What holds a sheet-steel control cabinet down on a robot's base? This part is welded inside the foot of the cabinet's walls, whose inner faces enclose 826.2 x 344.2 mm with corners of 23.1 mm radius, and is screwed from inside, through the deck, to the two rails under it with six M6 screws and washers. From the pedestal's axis, which lies 206 mm behind the cabinet's front face, the threads are at x = -120, 100 and 585 mm and y = ±150 mm. The finished cabinet, with about 12 kg of electrics in it, is lowered over a pedestal foot of 280 x 240 mm centred on that axis, with the 280 along x. 400 a year.

The cabinet has to pass over the pedestal's foot, so a closed floor is out and a flat ring remains. It is laser-cut in one piece from 4.76 mm S235. That is stiff enough to keep the thin walls straight while they are welded, and to spread the force of six screws.

Outside it measures 825.8 x 343.8 mm as drawn, 0.2 mm clear of the walls all round. That is too tight: folded walls easily stray by 0.5 mm from bend to bend, and the frame has only 0.4 mm of play. Before it is cut, its outside must shrink to 825.2 x 343.2 mm, 0.5 mm clear all round; then it drops in, and the weld still bridges the gap. The band is 35.8 mm wide as drawn, and 35.5 mm after that. It leaves an opening of 754 x 272 mm, which clears the 240 mm foot by 16 mm a side, and it still has room for a 12 mm washer round each screw.

The holes are 8 mm for M6 screws. That gives 1 mm each way for what welding does to the cabinet and to the threads in the rails. No bends and no threads are needed.

The part in CadQuery (millimetres):

```python
"""Floor frame. Screwed to the deck's rails from inside the cabinet"""

import cadquery as cq

CAB_FRONT, CAB_REAR, CAB_W, CAB_R, SHEET = -206, 624, 348, 25, 1.9
FLOOR_T, FLOOR_W, FLOOR_HOLE_D, FLOOR_SCREWS = 4.76, 36, 8, [(x, y) for x in (-120, 100, 585) for y in (-150, 150)]


def cabinet_plan(by):
    return (
        cq.Sketch()
        .push([((CAB_FRONT + CAB_REAR) / 2, 0)])
        .rect(CAB_REAR - CAB_FRONT - 2 * by, CAB_W - 2 * by)
        .reset()
        .vertices()
        .fillet(max(CAB_R - by, 8))
        .reset()
    )


opening = cq.Workplane("XY").placeSketch(cabinet_plan(SHEET + FLOOR_W)).extrude(FLOOR_T)

frame = (
    cq.Workplane("XY")
    .placeSketch(cabinet_plan(SHEET + 0.2))
    .extrude(FLOOR_T)
    .cut(opening)
    .faces(">Z")
    .workplane(origin=(0, 0, 0))
    .pushPoints(FLOOR_SCREWS)
    .hole(FLOOR_HOLE_D)
)

result = frame
```
